At a robot's shoulder this lever passes a reducer's torque to a push rod and carries a counterweight. Datum: shoulder axis; x forward, y left, z up, mm.

- Reducer: face y −158, pilot Ø99.96 × 4, twelve M16 screws on Ø156, 100 kN each. Its grease leaves at radius 88, 105° from x, and must get out at the top.
- Ball bearing 200 × 250 × 24 at y −157 to −133.
- Rod pin at x −458, z 40; rod eye 56 wide, centred at y −93. Taper bearings 40 × 68 × 19 lie 42 to 61 either side of that centre, greased and capped; shaft seals 50 × 68 × 8 lie at 32 to 40, in the same bores.
- Counterweight, 100 kg: face x −605, M16 threads at y −254 ± 60, z −150 ± 50.
- Within radius 190, stay between y −112 and 75, except through a Ø236 opening on the right. A drum fills y above −4.
- Peak torque 7.8 kN m; rod force 60 kN.
- Yearly need: 400.

Hub, fork and counterweight flange lie in different planes, so the crank is one ductile iron sand casting, cast on its side. Ductile iron also stands the shocks of a 60 kN rod force.

The hub is a disc of about Ø244 in the arm's gap. From it a Ø200.03 journal reaches out through the opening to the reducer. Journal, pilot and the twelve threads are cut in one set-up, so bearing and reducer share an axis. Friction holds the torque: 12 × 100 kN × 0.15 × 0.078 m = 14 kN m, against 7.8.

The rod runs in a fork with a 62 mm slot, 3 mm clear each side, and each lug holds one bearing, so the pin is carried at both ends. The counterweight flange is 35 mm thick under its screws and braced by a gusset. Pockets lighten the web. A raised boss leads the reducer's grease through the hub to a plug at its top.

The flange stands 219 mm deep in the mould, where straight walls would drag the sand along as the pattern is drawn. So the flange, its gusset, the pockets and the hub's hollow taper 1.2° like the other walls, by added metal (4.6 mm a side over the flange's depth). The flange's face to the counterweight is milled flat at x −605, and its four screw seats are spot-faced back to 35 mm by a tool that reaches through their holes.

CAD program (FreeCAD, mm):

```python
"""Crank."""

import math
import FreeCAD as App
import Part
from FreeCAD import Vector


class Eye(tuple):  # a circle (u, v, r) that an outline wraps
    pass


class Bore:  # a machined hole, from its mouth along way
    def __init__(self, kind, at, way, d, depth, pitch):
        self.kind, self.at, self.way, self.d, self.depth, self.pitch = kind, at, way, d, depth, pitch


def polar(length, angle, about=(0, 0)):
    return about[0] + length * math.cos(math.radians(angle)), about[1] + length * math.sin(math.radians(angle))


def ring(d, count, start=0, about=(0, 0)):
    return [polar(d / 2, start + 360 * k / count, about) for k in range(count)]


def grid(a, b, about=(0, 0)):
    return [(about[0] + i * a / 2, about[1] + k * b / 2) for i, k in ((1, 1), (-1, 1), (-1, -1), (1, -1))]


TAIL = polar(460, 175)  # push rod pin
PUSH_ROD_Y = -93
DRAFT = 1.2
LEAD_IN = 0.8
PITCH = {3: 0.5, 4: 0.7, 5: 0.8, 6: 1, 8: 1.25, 10: 1.5, 12: 1.75, 16: 2, 20: 2.5, 24: 3}
CLEARANCE = {3: 3.4, 4: 4.5, 5: 5.5, 6: 6.6, 8: 9, 10: 11, 12: 13.5, 16: 17.5, 20: 22}
COUNTERBORE = {5: 9.5, 6: 11, 8: 15, 10: 18, 12: 20, 16: 26}
GREASE_NIPPLE_D = 6  # thread, major diameter
GREASE_NIPPLE_DEEP = 5.5  # length of the thread
PIVOT_BEARING = (40, 68, 19, 14.5)  # ISO 355, 32008: bore, outside, width, width of the outer ring
INTERFERENCE = 0.03  # of an outer ring in its seat, N7
PIVOT_SEAT = PIVOT_BEARING[1] - INTERFERENCE
FORK_HALF = 69
FORK_GAP = 31
FORK_FEED = 43.3  # from the fork's middle: between seal and bearing
LARGE_CAP_SCREWS = ring(98, 4, 45, TAIL)
CRANK_SCREWS = ring(156, 12)
CRANK_DRAIN = (88, 105, -90)  # radius and angle of the grease's way through reducer and hub, and y of the outlet
FOOT_SIDES = (-158, 167)
WEIGHT_FACE = -605
WEIGHT_FLANGE = 35
WEIGHT_PAD = (-254, -150)
WEIGHT_SCREWS = grid(120, 100, WEIGHT_PAD)


def point(axis, level, u=0, v=0):
    return Vector(*{"X": (level, u, v), "Y": (u, level, v), "Z": (u, v, level)}[axis])


def on(face, level, spots=((0, 0),)):
    """Places on a face, each with the direction that points out of the metal."""
    axis, out = face[1], point(face[1], int(face[0] + "1"))
    return [(point(axis, level, u, v), out) for u, v in spots]


def on_rim(spot, y, r, angle):
    """A place on the rim of a boss that lies along y."""
    return point("Y", y, *polar(r, angle, spot)), point("Y", 0, *polar(1, angle))


def bores(kind, places, d, depth, pitch=None):
    """kind: drill; tap and passage (blind); sink (flat floor); seat (bored to size, with a lead-in)."""
    return [Bore(kind, at, out * -1, d, depth, pitch or PITCH.get(d)) for at, out in places]


def screw_holes(places, size, depth, sink=0):
    return (bores("sink", places, COUNTERBORE[size], sink) if sink else []) + bores("drill", places, CLEARANCE[size], depth)


def nipple_on(spot, y, r, angle, parting):
    """Where a grease nipple stands on a cast boss: its taper thread is tight before its hexagon seats."""
    return on_rim(spot, y, r + 0.5 - abs(y - parting) * math.tan(math.radians(DRAFT)), angle)


def grease_holes(places, depth):
    return [*bores("drill", places, GREASE_NIPPLE_D, GREASE_NIPPLE_DEEP + 2), *bores("drill", places, 5, depth)]


def pilot(hole):
    """Diameter and depth of the drill that goes before a tap."""
    d = hole.d - hole.pitch
    return (round(d + 0.01, 1) if d < 13 else round(2 * d) / 2), hole.depth + 3 * hole.pitch


def machine(body, holes):
    """Cuts the holes out of the body."""
    tools = []
    for hole in holes:
        r = hole.d / 2
        shape = [(0, 0), (r, 0), (r, hole.depth), (0, hole.depth)]
        if hole.kind == "tap":
            d, depth = pilot(hole)
            shape[3:] = [(d / 2, hole.depth), (d / 2, depth), (0, depth + 0.3 * d)]
        if hole.kind == "passage":
            shape[3] = (0, hole.depth + 0.3 * hole.d)
        if hole.kind == "seat":
            shape[1:2] = [(r + LEAD_IN, 0), (r, LEAD_IN)]
        half = Part.Face(Part.makePolygon([Vector(x, 0, z) for x, z in shape + shape[:1]]))
        tool = half.revolve(Vector(0, 0, 0), Vector(0, 0, 1), 360)
        tool.Placement = App.Placement(hole.at, App.Rotation(Vector(0, 0, 1), hole.way))
        tools.append(tool)
    return body.cut(tools).removeSplitter()


def pairs(row):
    return zip(row, [*row[1:], row[0]])


def outline(axis, level, corners, inset=0):
    """A wire round corners (u, v, radius) and Eyes, drawn in by inset."""
    if sum(a[0] * b[1] - a[1] * b[0] for a, b in pairs(corners)) < -1e-6:
        corners = corners[::-1]
    eye_radius = lambda c: c[2] if isinstance(c, Eye) else 0
    normals = [math.degrees(math.atan2(b[1] - a[1], b[0] - a[0]) - math.acos((eye_radius(a) - eye_radius(b)) / math.dist(a[:2], b[:2]))) for a, b in pairs(corners)]
    arcs = []
    for k, corner in enumerate(corners):
        start, turn, centre, r = normals[k - 1], (normals[k] - normals[k - 1]) % 360, corner[:2], corner[2]
        if not isinstance(corner, Eye):
            turn, r = (turn, r) if turn < 180 else (turn - 360, -r)
            centre = polar(-(r or inset) / math.cos(math.radians(turn / 2)), start + turn / 2, centre)
        arcs.append([polar(r - inset if r else 0, start + part * turn, centre) for part in (0, 0.5, 1)])
    edges = []
    for arc, after in pairs(arcs):
        if arc[0] != arc[2]:
            edges.append(Part.Arc(*[point(axis, level, *p) for p in arc]).toShape())
        edges.append(Part.LineSegment(point(axis, level, *arc[2]), point(axis, level, *after[0])).toShape())
    return Part.Wire(edges)


def rounded(body, axis, ends, edge):
    """Rounds the rims of the two ends of a body; edge is one radius, or a pair."""
    for level, r in zip(ends, edge if isinstance(edge, tuple) else (edge, edge)):
        if r:
            body = body.makeFillet(r, [e for e in body.Edges if abs(e.CenterOfMass.dot(point(axis, 1)) - level) < 1e-3])
    return body


def slab(axis, corners, start, end, edge=0, parting=None):
    """An outline from start to end along the axis; with a parting, its walls are drafted away from that level."""
    widest = start if parting is None else min(max(parting, start), end)
    slope = 0 if parting is None else math.tan(math.radians(DRAFT))
    wires = [outline(axis, level, corners, abs(level - widest) * slope) for level in sorted({start, widest, end})]
    return rounded(Part.makeLoft(wires, True, True), axis, (start, end), edge)


def boss(spot, r, start, end, edge=0, parting=None):
    """A round slab along y."""
    widest = start if parting is None else min(max(parting, start), end)
    slope = 0 if parting is None else math.tan(math.radians(DRAFT))
    # the seam lies on the side of the grease's way
    side = [point("Y", level, *polar(r - abs(level - widest) * slope, CRANK_DRAIN[1], spot)) for level in sorted({start, widest, end})]
    foot = point("Y", start, *spot)
    half = Part.Face(Part.makePolygon([foot, *side, point("Y", end, *spot), foot]))
    return rounded(half.revolve(foot, Vector(0, 1, 0), 360), "Y", (start, end), edge)


def span(u0, u1, v0, v1, r=0):
    return [(u0, v0, r), (u1, v0, r), (u1, v1, r), (u0, v1, r)]


FORK_FACES = (("-Y", PUSH_ROD_Y - FORK_HALF), ("+Y", PUSH_ROD_Y + FORK_HALF))
FORK_HOLES = []
for face, level in FORK_FACES:
    FORK_HOLES += bores("seat", on(face, level, [TAIL]), PIVOT_SEAT, FORK_HALF - FORK_GAP)
    FORK_HOLES += bores("tap", on(face, level, LARGE_CAP_SCREWS), 6, 14)
FORK_FEEDS = (PUSH_ROD_Y - FORK_FEED, PUSH_ROD_Y + FORK_FEED)
CRANK_FACE = on("-Y", FOOT_SIDES[0])
CRANK_JOURNAL = (200.03, 25)
CRANK_PARTING = -103
CRANK_GREASE = [nipple_on(TAIL, y, 60, 100, CRANK_PARTING) for y in FORK_FEEDS]
CRANK_HUB = 122
CRANK_OUTLET = on_rim((0, 0), CRANK_DRAIN[2], CRANK_HUB, CRANK_DRAIN[1])
CRANK_HOLES = [
    *bores("seat", CRANK_FACE, 100, 6), *bores("sink", CRANK_FACE, 60, 8), *bores("tap", on("-Y", FOOT_SIDES[0], CRANK_SCREWS), 16, 30), *FORK_HOLES,
    *screw_holes(on("+X", WEIGHT_FACE + WEIGHT_FLANGE + 5, WEIGHT_SCREWS), 16, WEIGHT_FLANGE + 5, sink=5),  # spot faces take the flange's taper off under the heads
    *grease_holes(CRANK_GREASE, 28),
    *bores("passage", on("-Y", FOOT_SIDES[0], [polar(*CRANK_DRAIN[:2])]), 8, CRANK_DRAIN[2] - FOOT_SIDES[0] + 5),
    *bores("tap", [CRANK_OUTLET], 10, 11, 1), *bores("passage", [CRANK_OUTLET], 7, CRANK_HUB - CRANK_DRAIN[0]),
]


def fork_slot(corners):
    return slab("Y", corners, PUSH_ROD_Y - FORK_GAP, PUSH_ROD_Y + FORK_GAP)


def crank_casting():
    front, slope = WEIGHT_FACE + WEIGHT_FLANGE, math.tan(math.radians(DRAFT))
    crank = slab("Y", [Eye((0, 0, CRANK_HUB)), (-165, 30, 60), (-330, 62, 100), Eye((*TAIL, 54)), (-400, -50, 40)], -106, -30, edge=6, parting=CRANK_PARTING)
    crank = crank.fuse(slab("Y", [(-212, 30, 12), (-330, 64, 100), Eye((*TAIL, 56)), (-530, -71, 30), (front - 20, -71, 8), (front - 20, -232, 8), (-452, -228, 12), (-446, -150, 15),
                                  (-290, -140, 40), (-205, -70, 15)],
                            -159, -100, edge=6, parting=CRANK_PARTING))
    crank = crank.fuse(boss(TAIL, 60, PUSH_ROD_Y - FORK_HALF, PUSH_ROD_Y + FORK_HALF, parting=CRANK_PARTING))
    crank = crank.fuse(boss((0, 0), 107, FOOT_SIDES[0] + CRANK_JOURNAL[1], -100, parting=CRANK_PARTING))
    crank = crank.fuse(boss((0, 0), CRANK_JOURNAL[0] / 2, FOOT_SIDES[0], -120))
    # flange and gusset widen toward the parting; the flange's face to the counterweight is drawn as milled
    flange = slab("X", [(-345, -235, 18), (-126, -235 - 219 * slope, 18), (-126, 219 * slope - 68, 18), (-345, -68, 18)], WEIGHT_FACE, front + 5)
    taper = slab("Z", [(WEIGHT_FACE - 5, -400, 0), (front - 55 * slope, -400, 0), (front + 245 * slope, -100, 0), (WEIGHT_FACE - 5, -100, 0)], -250, -50)
    crank = crank.fuse(flange.common(taper))
    gusset = Part.makeLoft([outline("Y", -330, span(front - 10, front - 5, -162, -138)),
                            outline("Y", -150, span(front - 10, -470, -162 - 180 * slope, 180 * slope - 138))], True, True)
    crank = crank.fuse(gusset).removeSplitter()
    # pockets are widest at their mouths
    for pocket in (
        slab("Y", [(-250, 10, 12), (-385, 38, 12), (-385, -35, 12), (-250, -35, 12)], -170, -140, edge=(0, 6), parting=-170),
        slab("Y", span(-420, -290, -120, -58, 14), -170, -130, edge=(0, 6), parting=-170),
        fork_slot([(-300, 130, 0), (-300, 50, 0), (-380, 13, 20), (-440, -40, 40), (-620, -110, 0), (-620, 130, 0)]),
        boss((0, 0), 58, -125, -20, edge=(12, 0), parting=-20),
        boss((0, 0), 88, -102, -20, edge=(10, 0), parting=-20),
        slab("Y", [(-128, 22, 12), (-310, 28, 12), (-365, 8, 12), (-365, -34, 12), (-128, -72, 12)], -84, -20, edge=(8, 0), parting=-20),
    ):
        crank = crank.cut(pocket)
    way = boss(polar(*CRANK_DRAIN[:2]), 15, CRANK_PARTING, CRANK_DRAIN[2] + 16, edge=(0, 4), parting=CRANK_PARTING)  # round the grease's way
    return crank.fuse(way).removeSplitter()


result = machine(crank_casting(), CRANK_HOLES)
Part.show(result)
```
